Please design the block under a sliding carriage that meets a rubber buffer at each end of its travel.

It is fastened to the underside of the carriage, 26 mm above a flat base, where two through M5 threads, 14 mm deep, are ready at x = -10 and x = 20 (x = 0 is the carriage's middle). The buffers are domed, 15 mm in diameter, with their axis 9 mm above the base, on the same line as the threads. To give the right travel they must be met at x = -24 and x = 54.

Beside that line, the guide block's flank is 10 mm to the front and a cable chain 15 mm to the rear. The worst load is a hand pushing the carriage against a buffer with 150 N. Five a year, indoors.

Both contact faces and both threads lie on one line, so a single bar does the job: 78 mm long, with its ends as the striking faces. One part then sets both contact faces, with no tolerance between two separate blocks.

It is 16 mm wide, which covers the 15 mm buffer and leaves 2 mm to the guide block. At 24 mm high it reaches down past the buffer's axis and still clears the base by 2 mm.

The buffer pushes 17 mm below the mounting face. That gives 150 N x 17 mm = 2.6 N m, little for two M5 screws 30 mm apart. They enter from below, with their heads sunk 5.5 mm so that they cannot scrape the base. M5 x 30 screws reach 11.5 mm into the carriage's threads.

Milled 6061-T6 is ample against rubber, and light on a part moved by hand.

CAD program (build123d, mm):

```python
"""Striker. Its top, at z = 0, lies against the carriage's underside."""

from build123d import *

CLEAR = {3: 3.4, 4: 4.5, 5: 5.5, 6: 6.6, 8: 9.0}
COUNTERBORE = {4: (7.5, 4.5), 5: (9.5, 5.5), 6: (11.0, 7.0), 8: (15.0, 9.0)}
RAIL_STOP_W = 16
PLATE_X = (-64, 54)
STRIKER_X, STRIKER_H, STRIKER_SCREWS = (-24, PLATE_X[1]), 24, (-10, 20)  # hangs under the carriage, behind the guide block, and meets the buffers
Z = Vector(0, 0, 1)
DOWN = (Align.CENTER, Align.CENTER, Align.MAX)


def on(x, y, z, way=Z):
    """A place on a face whose normal is way: holes and screws go in against it."""
    return Plane(origin=(x, y, z), z_dir=way).location


def bore(places, d, depth):
    with Locations(*places):
        Cylinder(d / 2, depth, align=DOWN, mode=Mode.SUBTRACT)


def counterbored(places, m, depth):
    bore(places, CLEAR[m], depth)
    bore(places, *COUNTERBORE[m])


with BuildPart() as striker:
    with Locations((sum(STRIKER_X) / 2, 0, 0)):
        Box(STRIKER_X[1] - STRIKER_X[0], RAIL_STOP_W, STRIKER_H, align=DOWN)
    counterbored([on(x, 0, -STRIKER_H, -Z) for x in STRIKER_SCREWS], 5, STRIKER_H)

result = striker.part
```
